- Seals three round motor leads, 4 mm across, where they enter a controller box from an open, wet motor. IPX7.
- Datum: the box cover's top is z = 0; the motor axis is x = y = 0.
- Leads pass along z at x 41.5, y -9, 0 and 9. The seal is slid up them from below, over their cut ends.
- Cover: a round-ended slot 26.6 x 9 mm centred at x 41.5, in a wall 1.5 thick, widening downward by 3° a side.
- Motor base above: its underside is a cone, z 1.5 at radius 35.5, rising outward at 10°. The same size of slot runs up through it, narrowing 3° a side from z 1. Its metal edge must not chafe the leads.
- Base and cover are screwed together.
- Quantity: 4,000 a year.

One silicone moulding does three jobs: it plugs the cover, fills the wedge under the base, and lines the lower part of the base's slot.

The plug is 27.7 x 10.1 mm, 0.55 larger all round than the cover's slot. A 0.9 mm chamfer at its foot starts it in. The lead holes are 3.7 mm for 4 mm leads, so each grips its lead.

The flange overlaps the slot by 1 mm. Its top follows the base's cone and stands 0.3 mm into it, so it grows from about 1.9 to 4 mm thick outward. Screwing the motor down therefore presses the flange onto the cover along its whole length.

A collar rises to z 3.8 inside the base's slot, between metal and leads. The holes open to 6 mm at its top, which guides the three lead ends in as the seal is slid up.

The model, in CadQuery:

```python
"""Phase seal. Seals the motor's leads in the cover. The dish, the motor base's conical underside, presses on its flange, and its collar lines the port in the base.
The cover's top, z = 0 in the brief, is at z = 46.5 (DECK_Z) here; x and y are the same."""

from math import radians, tan
import cadquery as cq

BOX_Z1 = 43
PORT_W = 9
PORT_L = 26.6
DECK_Z = 46.5
CEILING_Z = 45
SEAL_SQUEEZE, SEAL_GRIP, SEAL_FLANGE, SEAL_LEAD_IN = 0.55, 0.3, 1, 0.9
PHASE_X, PHASE_Y, PHASE_LEAD_D = 41.5, (-9, 0, 9), 4  # where the motor's leads pass base and cover
COLLAR_TOP, COLLAR_PLAY, FUNNEL_D, FUNNEL_Z, DISH_SQUEEZE = 50.3, 0.2, 6, 48, 0.3  # of the phase seal
BASE_R = 51.5
BASE_RIM_Z = 53.3
DISH_R = 35.5
DISH_Z = 48
DISH_SLOPE = 10


def spun(corners):
    """A solid of revolution about z from corners (r, z)."""
    return cq.Workplane("XZ").polyline(corners).close().revolve(360, (0, 0, 0), (0, 1, 0))


def port_outline(grow=0.0, length=PORT_L):
    return cq.Workplane("XY", origin=(PHASE_X, 0, DECK_Z)).slot2D(length + 2 * grow, PORT_W + 2 * grow, 90)


def dish_z(r):
    """The height of the dish's underside."""
    return DISH_Z + (r - DISH_R) * tan(radians(DISH_SLOPE))


hole = (PHASE_LEAD_D - SEAL_GRIP) / 2
dish = spun([(DISH_R, DISH_Z), (BASE_R, dish_z(BASE_R)), (BASE_R, BASE_RIM_Z), (DISH_R, BASE_RIM_Z)])
collar = port_outline(-COLLAR_PLAY).extrude(COLLAR_TOP - DECK_Z)
plug = (
    port_outline(SEAL_SQUEEZE)
    .extrude(-(DECK_Z - CEILING_Z + SEAL_LEAD_IN))
    .faces("<Z")
    .edges()
    .chamfer(SEAL_LEAD_IN)
)
funnel = spun([(0, BOX_Z1), (hole, BOX_Z1), (hole, FUNNEL_Z), (FUNNEL_D / 2, COLLAR_TOP), (0, COLLAR_TOP)])

seal = (
    port_outline(SEAL_FLANGE)
    .extrude(BASE_RIM_Z - DECK_Z)
    .cut(dish.translate((0, 0, DISH_SQUEEZE)))
    .union(collar)
    .union(plug)
)
for y in PHASE_Y:
    seal = seal.cut(funnel.translate((PHASE_X, y, 0)))

result = seal
```
